Inside the handle of a ratcheting pipe cutter, a spring must keep a U-shaped pawl pressed against the blade's teeth. It sits round the pawl's 5.9 mm pin, between the pawl's legs, which are 8.8 mm apart. From the pin, with the handle open, the rear edge of the pawl's web lies near (6, 25) and the handle's floor can be reached at about (16, -4). Over a squeeze the pawl turns 42° against the handle, winding the spring up. It needs at least 40 N·mm at the start, and a life of many thousands of squeezes in grease and dust; 60,000 are needed a year.

A torsion spring on the pin fits the room and needs no extra seat. It is wound from 1.1 mm spring wire on a wire former, with a mean diameter of 8.6 mm and about 5.3 turns. That makes it 7.5 mm long between legs 8.8 mm apart.

The legs bend too, and count as another half turn. The rate is 206,000 × 1.1⁴ / (3,667 × 8.6 × 5.8), about 1.65 N·mm per degree. With 30° of preload it starts at 49.5 N·mm and ends the squeeze at 119 N·mm, or about 1,000 MPa in bending at the inside of the coil, where the curve adds a tenth.

The squeeze tightens the coil, whose bore shrinks from 7.5 to 7.3 mm and stays clear of the pin. The long leg ends in a hook over the pawl's web, so it can't slip off; the short one is straight and rests on the floor.

CAD program (CadQuery, mm):

```python
"""Drive spring, drawn as fitted with the handle open; the origin is on the pin's axis, at mid-coil.

It is wound with its legs 93° apart, 30° wider than drawn here, which gives the preload.
"""

import cadquery as cq
from math import cos, radians, sin


def polar(radius, angle, centre=(0, 0)):
    return centre[0] + radius * cos(radians(angle)), centre[1] + radius * sin(radians(angle))


DRIVE_SPRING = (1.1, 4.3, 6, (65.3, 25.7), (2.4, 16), 30)
COIL_GAP, HOOK_R, HOOK_L = 0.1, 1.8, 2


def coil_turn(spring):
    _, _, turns, (first, _), (last, _), _ = spring
    return last - first - 180 + 360 * turns


def coil_length(spring):
    return (spring[0] + COIL_GAP) * coil_turn(spring) / 360


def leg_tips(spring):
    _, r, _, (a0, l0), (a1, l1), _ = spring
    return (
        cq.Vector(*polar(l0, a0, polar(r, a0 + 90)), -coil_length(spring) / 2),
        cq.Vector(*polar(l1, a1, polar(r, a1 - 90)), coil_length(spring) / 2),
    )


spring = DRIVE_SPRING

wire, r, _, (a0, _), (a1, _), _ = spring
start, end = leg_tips(spring)
out0, out1 = cq.Vector(*polar(1, a0), 0), cq.Vector(*polar(1, a1), 0)
side = cq.Vector(*polar(1, a0 + 90), 0)

helix = cq.Wire.makeHelix(wire + COIL_GAP, coil_length(spring), r)
coil = helix.moved(cq.Location((0, 0, start.z), (0, 0, 1), a0 + 90)).Edges()[0]
at0, at1 = coil.startPoint(), coil.endPoint()

bend_end = start + (out0 + side) * HOOK_R
hook_end = bend_end + side * HOOK_L

path = cq.Wire.assembleEdges(
    [
        cq.Edge.makeLine(hook_end, bend_end),
        cq.Edge.makeTangentArc(bend_end, side * -1, start),
        cq.Edge.makeLine(start, at0 + out0 * 2),
        cq.Edge.makeSpline([at0 + out0 * 2, at0], tangents=[out0 * -1, coil.tangentAt(0)]),
        coil,
        cq.Edge.makeSpline([at1, at1 + out1 * 2], tangents=[coil.tangentAt(1), out1]),
        cq.Edge.makeLine(at1 + out1 * 2, end),
    ]
)

result = (
    cq.Workplane(cq.Plane(origin=hook_end, xDir=(0, 0, 1), normal=side * -1))
    .circle(wire / 2)
    .sweep(path, transition="transformed")
)
```
